Fingers turn this knob to move a microscope platform by microns. It sits on a fine screw that passes through a fixed bushing.

Zero is the shoulder at the screw's outer end; distances run inward unless noted.
- From the shoulder, a 5 mm shank extends 13 mm outward.
- The bushing's barrel is 12.5 mm across. Its end lies 12.7 mm in at mid-travel, and the bracket's face 41.5 mm in.
- The screw moves 12.7 mm each way. At the inner end of travel the knob must stop on the barrel, without touching the bracket. At the outer end it must still cover the barrel's end, to keep spills off the thread.
- Working torque is about 60 N mm. A forced knob gives 1 N m and 1.4 kN of pull between screw and knob.
- Another knob's axis crosses 25 mm above; stay within 12 mm of this one.
- Wiped with ethanol. 200 a year.

The travel fixes the skirt. Fully in, the bracket is 28.8 mm from the knob's floor; fully out, the barrel's end is 25.4 mm away. A skirt 28 mm deep clears the bracket by 0.8 mm and still overlaps the barrel by 2.6 mm. Its bore is 13 mm and its outside 15 mm.

The grip is 17.5 mm in diameter and 25 mm long. At 60 N mm the fingers push with about 7 N, and the radius of 8.75 mm leaves room under the crossing knob. A 45 degree cone joins grip and skirt.

Forced against the stop, the screw pulls away from the knob with 1.4 kN. A grub screw could slip, so a 2 mm spring pin goes right through grip and shank, 9 mm beyond the floor. It has two shear faces; the pull and the 1 N m together put about 730 N on each.

It is turned from 6061-T6 bar, with skirt and both bores in one chucking so that it runs true, and black anodised.

The part in CadQuery (millimetres):

```python
"""Knob. z = 0 is the skirt's open end and z runs outward; the screw's shoulder meets the floor at z = 28."""

import cadquery as cq

SHANK_D, SHANK_L = 5, 13
KNOB_L = 60
SLEEVE_D = 15
GRIP_D = 17.5
GRIP_L = 25
KNOB_EDGE = 1
KNOB_BORE, KNOB_BORE_L = 13, 28
KNOB_PIN_D = 2
KNOB_PIN_AT = 9
KNOB_PIN_Z = KNOB_BORE_L + KNOB_PIN_AT

step, sleeve, grip = KNOB_L - GRIP_L, SLEEVE_D / 2, GRIP_D / 2

knob = (
    cq.Workplane("XZ")
    .polyline([
        (0, 0),
        (sleeve, 0),
        (sleeve, step - grip + sleeve),
        (grip, step),
        (grip, KNOB_L - KNOB_EDGE),
        (grip - KNOB_EDGE, KNOB_L),
        (0, KNOB_L),
    ])
    .close()
    .revolve(360, (0, 0, 0), (0, 1, 0))
    .faces("<Z")
    .workplane(origin=(0, 0, 0))
    .cboreHole(SHANK_D, KNOB_BORE, KNOB_BORE_L, KNOB_BORE_L + SHANK_L + 1)
)

pin_hole = (
    cq.Workplane("XZ", origin=(0, 0, KNOB_PIN_Z))
    .circle(KNOB_PIN_D / 2)
    .extrude(GRIP_D, both=True)
)

result = knob.cut(pin_hole)
```
